Design the housing of a small air gripper: cylinder, jaw guide and mount in one. Origin at the rear face on the bore axis; x right, y up, z forward.

- Piston: 27 bore, seal running z 6.2 to 11.9, front edge reaching 12.6. A 14 mm recess in its front has its floor reaching 9.3. Rod 6.35, with a 1/4 × 3/8 in lip seal.
- Rear plug: 28.9, with a 1 mm O-ring and a 29 mm retaining ring.
- Two jaws sliding in x: 15.82 high, 10.95 deep. Their driver moves 3.5 in z; its lugs, 3.32 wide, reach y ±10.7.
- Front cover: 8-32 screws at 26.8 × 22.4.
- Host: 8-32 at ±(14.7, 12.8); 4-40 at (16.4, 7.8), (-9.6, -14.6); 3/32 in dowels at x ±16.9.
- On top: two 10-32 elbows; two sliding switch clamps at z 10.5; a 3 mm pin from the jaw at x 11.3, z 17.7, moving 3.5 right with the switches' target bar, whose 3.1 wide key reaches 6 each side of the pin and 1.4 below the top face.

Outline 38 × 35, at most 29 deep. Air 7 bar, 500 a year.

Rear, top and front all carry fits, so at 500 a year I mill it from 6061-T6 bar. Bore, seal groove and rod hole are finished in one chucking to share an axis. Hard anodising lets steel jaws slide on it; the bore is then polished. The coat also takes 0.03 off a width, so dowel holes of 2.38 for the host would close to 2.35 and keep the 2.38 dowels out. I ream them to 2.44, which leaves 2.41 after anodising and gives the dowels 0.03 of play.

The length is 26.2: cylinder to 12.9, a wall to 15.2, then an 11 mm jaw channel. The rod seal needs more than that wall, so it sits in a 13 mm boss reaching back to 9.6.

The plug's seat is 29, leaving 3 mm of wall above and below. Lead-ins of 20 degrees at its mouth and beyond the ring's groove protect the O-ring.

Both ports sit left of the axis, where the metal is thick enough for their threads. The rear drilling enters a 28 mm wide entry and the front one the bore's floor, so the piston seal crosses neither. A dovetail track carries the clamps, and a 3.4 mm keyway guides the key.

The model, in CadQuery:

```python
"""Body."""

from math import radians, tan
import cadquery as cq


class Thread:
    def __init__(self, d, pitch, drill, clear):
        self.d, self.pitch, self.drill, self.clear = d, pitch, drill, clear


UNC_4 = Thread(2.84, 0.635, 2.25, 3.0)
UNC_8 = Thread(4.17, 0.794, 3.4, 4.4)
UNF_10 = Thread(4.83, 0.794, 4.1, 5.1)
DRILL_POINT = 140
LEAD_IN = 0.3
SEAL_LEAD = 20  # degrees of a lead-in that an O-ring passes
JAW_TRAVEL = 3.5
BODY_W, BODY_H, BODY_L = 38, 35, 26.2
TOP = BODY_H / 2
CHANNEL_W, CHANNEL_L = 15.9, 11
FLOOR = BODY_L - CHANNEL_L
STEP_Z, STEP_DROP = 20.5, 2
UNDERCUT_H, UNDERCUT_DEEP = 0.8, 0.6  # a groove along the foot of the step, and its mate in the cover
RECESS_Z, RECESS_W, RECESS_X, RECESS_DEEP = 16.8, 5.8, -4.5, 0.3
TRACK_Z, TRACK_W, TRACK_DEEP, TRACK_ANGLE, TRACK_X = 10.5, 6.35, 1.3, 60, -7.8  # dovetail for the clamps
BORE_D, BORE_L = 27, 12.9
SEAT_D, SEAT_L = 29, 3.4
ENTRY_D, ENTRY_L = 28, 4.8  # wider than the piston seal, which so passes the rear air hole untouched
BORE_Z = ENTRY_L + (ENTRY_D - BORE_D) / 2 / tan(radians(SEAL_LEAD))
RING_GROOVE_D, RING_GROOVE_Z, RING_GROOVE_W = 29.9, 0.9, 0.8  # for a light-duty 29 mm internal ring
SEAT_MOUTH, SEAT_THROAT = 29.5, 29.4  # lead-ins for the plug seal (ISO 3601-2), at the rear face and beyond the ring's groove
SEAT_MOUTH_L, SEAT_THROAT_L = ((d - SEAT_D) / 2 / tan(radians(SEAL_LEAD)) for d in (SEAT_MOUTH, SEAT_THROAT))
BOSS_D, BOSS_Z = 13, 9.6
GLAND_D, GLAND_Z, GLAND_W, GLAND_MOUTH = 9.5, 10.3, 2.4, 7.9  # for a 1/4 x 3/8 in U-cup, with a land of 2.5 behind it
ROD_HOLE = 6.47  # a 6.5 reamer, undersize; hard anodising takes 0.03 off each width and leaves the rod 0.09 of play and the driver's lugs 0.05, so these take the cam's side thrust
GUIDE_W, GUIDE_Y, GUIDE_Z = 3.4, 10.8, 16.7
PORTS = [(-12.5, 4.8), (-15, 14.9)]  # 10-32 UNF: rear opens, front closes
PORT_TAP, PORT_DRILL = 3.8, 5
AIR_D = 1.6
REAR_AIR_X, REAR_AIR_Y, REAR_AIR_Z = -11.4, 5.8, 4.5
FRONT_AIR_Y, FRONT_AIR_L, FRONT_AIR_SLANT, FRONT_AIR_SWING = TOP - 2.4, 10.5, 25, 24
SIDE_HOLE, SIDE_SINK = (10.3, 11.2), 5  # a spare 8-32 UNC thread in the left face
SIDE_TAP, SIDE_DRILL = 3.6, 4.8  # blind, and clear of the air passages
MOUNT_HOLES = [(14.7, 12.8), (-14.7, -12.8)]  # 8-32 UNC to the host
MOUNT_TAP, MOUNT_DRILL = 6.5, 7.8
SMALL_HOLES = [(16.4, 7.8), (-9.6, -14.6)]  # 4-40 UNC
SMALL_TAP, SMALL_DRILL = 5, 6.2
HOST_DOWEL_HOLE, HOST_DOWEL_X, HOST_DOWEL_DEEP = 2.44, 16.9, 3.5  # for the host's 3/32 in (2.38) dowels; hard anodising closes the holes to 2.41
COVER_PITCH = (26.8, 22.4)
COVER_RELIEF = 5.1
COVER_TAP, COVER_DRILL = 6.8, 8.1  # beyond its screw, the upper right hole opens into the slot of the target pin
COVER_HOLES = [(sx * COVER_PITCH[0] / 2, sy * COVER_PITCH[1] / 2) for sx, sy in ((1, 1), (-1, 1), (-1, -1), (1, -1))]
PIN_X, PIN_Z = 11.3, 17.7
KEY_W = 3.1
KEY_TO = 6
KEYWAY_W, KEYWAY_DEEP, KEYWAY_X = KEY_W + 0.3, 1.6, PIN_X - KEY_TO - 0.3
ON_BASE = (True, True, False)


def turned(profile):
    """A solid of revolution about Z from (diameter, z) corners."""
    return (
        cq.Workplane("XZ")
        .polyline([(d / 2, z) for d, z in profile])
        .close()
        .revolve(360, (0, 0, 0), (0, 1, 0))
        .val()
    )


def point(d):
    """Length of a drill's point."""
    return d / 2 / tan(radians(DRILL_POINT / 2))


def drilled(d, depth):
    """The room of a blind hole that runs down from Z = 0."""
    return turned([(0, 0), (d, 0), (d, -depth), (0, -depth - point(d))])


def tapped(thread, depth, drill_depth):
    """The room of a blind tapped hole with its countersink."""
    return turned([(0, 0), (thread.d + LEAD_IN, 0), (thread.d, -LEAD_IN / 2), (thread.d, -depth), (thread.drill, -depth),
                   (thread.drill, -drill_depth), (0, -drill_depth - point(thread.drill))])


def reamed(d, depth, pilot, drill_depth, lead=LEAD_IN):
    """The room of a blind dowel hole with its lead-in."""
    return turned([(0, 0), (d + 2 * lead, 0), (d, -lead), (d, -depth), (pilot, -depth), (pilot, -drill_depth), (0, -drill_depth - point(pilot))])


def sunk(d):
    """The room of a 90 degree countersink."""
    return turned([(0, 0), (d, 0), (0, -d / 2)])


def facing(origin, normal):
    return cq.Location(cq.Plane(origin, normal=normal))


def level(y):
    """The workplane at height y whose own x and y are X and Z; its normal points to -Y."""
    return cq.Workplane("XZ", origin=(0, y, 0))


FRONT_AIR = (
    cq.Location((PORTS[1][0], FRONT_AIR_Y, PORTS[1][1]))
    * cq.Location((0, 0, 0), (0, 1, 0), FRONT_AIR_SWING)
    * cq.Location((0, 0, 0), (0, 0, 1), FRONT_AIR_SLANT)
    * cq.Location((0, 0, 0), (1, 0, 0), -90)
)

body = cq.Workplane().box(BODY_W, BODY_H, BODY_L, centered=ON_BASE)

# Jaw channel, guides for the driver's lugs, step ahead of the top face
body = (
    body
    .cut(cq.Workplane(origin=(0, 0, FLOOR)).rect(BODY_W, CHANNEL_W).extrude(CHANNEL_L))
    .cut(cq.Workplane(origin=(0, 0, GUIDE_Z)).slot2D(2 * GUIDE_Y + GUIDE_W, GUIDE_W, 90).extrude(CHANNEL_L))
    .cut(cq.Workplane(origin=(0, TOP - STEP_DROP / 2, STEP_Z))
         .box(BODY_W, STEP_DROP, BODY_L - STEP_Z, centered=ON_BASE))
    .cut(cq.Workplane(origin=(0, TOP - STEP_DROP + UNDERCUT_H / 2, STEP_Z - UNDERCUT_DEEP))
         .box(BODY_W, UNDERCUT_H, UNDERCUT_DEEP, centered=ON_BASE))
)

# Cylinder: ring groove, plug seat with its lead-ins, entry and lead-in, bore, boss with the rod seal's gland, rod hole
groove_end, gland_end = RING_GROOVE_Z + RING_GROOVE_W, GLAND_Z + GLAND_W
body = body.cut(turned([
    (0, 0), (SEAT_MOUTH, 0), (SEAT_D, SEAT_MOUTH_L), (SEAT_D, RING_GROOVE_Z), (RING_GROOVE_D, RING_GROOVE_Z),
    (RING_GROOVE_D, groove_end), (SEAT_THROAT, groove_end), (SEAT_D, groove_end + SEAT_THROAT_L), (SEAT_D, SEAT_L),
    (ENTRY_D, SEAT_L), (ENTRY_D, ENTRY_L), (BORE_D, BORE_Z),
    (BORE_D, BORE_L), (BOSS_D, BORE_L), (BOSS_D, BOSS_Z), (GLAND_MOUTH + 2 * LEAD_IN, BOSS_Z), (GLAND_MOUTH, BOSS_Z + LEAD_IN),
    (GLAND_MOUTH, GLAND_Z), (GLAND_D, GLAND_Z), (GLAND_D, gland_end), (ROD_HOLE, gland_end), (ROD_HOLE, FLOOR), (0, FLOOR),
]))

# Rear face: threads and dowel holes for the host
for x, y in MOUNT_HOLES:
    body = body.cut(tapped(UNC_8, MOUNT_TAP, MOUNT_DRILL).moved(facing((x, y, 0), (0, 0, -1))))
for x, y in SMALL_HOLES:
    body = body.cut(tapped(UNC_4, SMALL_TAP, SMALL_DRILL).moved(facing((x, y, 0), (0, 0, -1))))
for side in (1, -1):
    dowel_hole = reamed(HOST_DOWEL_HOLE, HOST_DOWEL_DEEP, UNC_4.drill, HOST_DOWEL_DEEP + 0.6)
    body = body.cut(dowel_hole.moved(facing((side * HOST_DOWEL_X, 0, 0), (0, 0, -1))))

# Front face: threads for the cover
for x, y in COVER_HOLES:
    place = cq.Location((x, y, BODY_L))
    body = body.cut(tapped(UNC_8, COVER_TAP, COVER_DRILL).moved(place)).cut(sunk(COVER_RELIEF).moved(place))

# Top face: dovetail track, label recess, keyway for the target bar, slot for its pin
mouth = TRACK_W - 2 * TRACK_DEEP / tan(radians(TRACK_ANGLE))
track_l = BODY_W - 2 * TRACK_X  # between the centres of its ends, the right one beyond the body
body = (
    body
    .cut(level(TOP).center(BODY_W / 2, TRACK_Z).slot2D(track_l + mouth, mouth)
         .workplane(offset=TRACK_DEEP).slot2D(track_l + TRACK_W, TRACK_W).loft(ruled=True))
    .cut(level(TOP).center(BODY_W / 2, RECESS_Z)
         .slot2D(BODY_W - 2 * RECESS_X + RECESS_W, RECESS_W).extrude(RECESS_DEEP))
    .cut(level(TOP).center(BODY_W / 2, PIN_Z)
         .slot2D(BODY_W - 2 * KEYWAY_X + KEYWAY_W, KEYWAY_W).extrude(KEYWAY_DEEP))
    .cut(level(TOP).center(PIN_X + JAW_TRAVEL / 2, PIN_Z)
         .slot2D(JAW_TRAVEL + KEYWAY_W, KEYWAY_W).extrude(TOP))
)

# Air: the rear port is drilled down behind the piston; the front port at a slant to the rod side
for x, z in PORTS:
    body = body.cut(tapped(UNF_10, PORT_TAP, PORT_DRILL).moved(facing((x, TOP, z), (0, 1, 0))))
body = body.cut(drilled(AIR_D, TOP - REAR_AIR_Y).moved(facing((REAR_AIR_X, TOP, REAR_AIR_Z), (0, 1, 0))))
body = body.cut(drilled(AIR_D, FRONT_AIR_L).moved(FRONT_AIR))

# Left face: the spare thread
place = facing((-BODY_W / 2, *SIDE_HOLE), (-1, 0, 0))
body = body.cut(tapped(UNC_8, SIDE_TAP, SIDE_DRILL).moved(place)).cut(sunk(SIDE_SINK).moved(place))

result = body
```
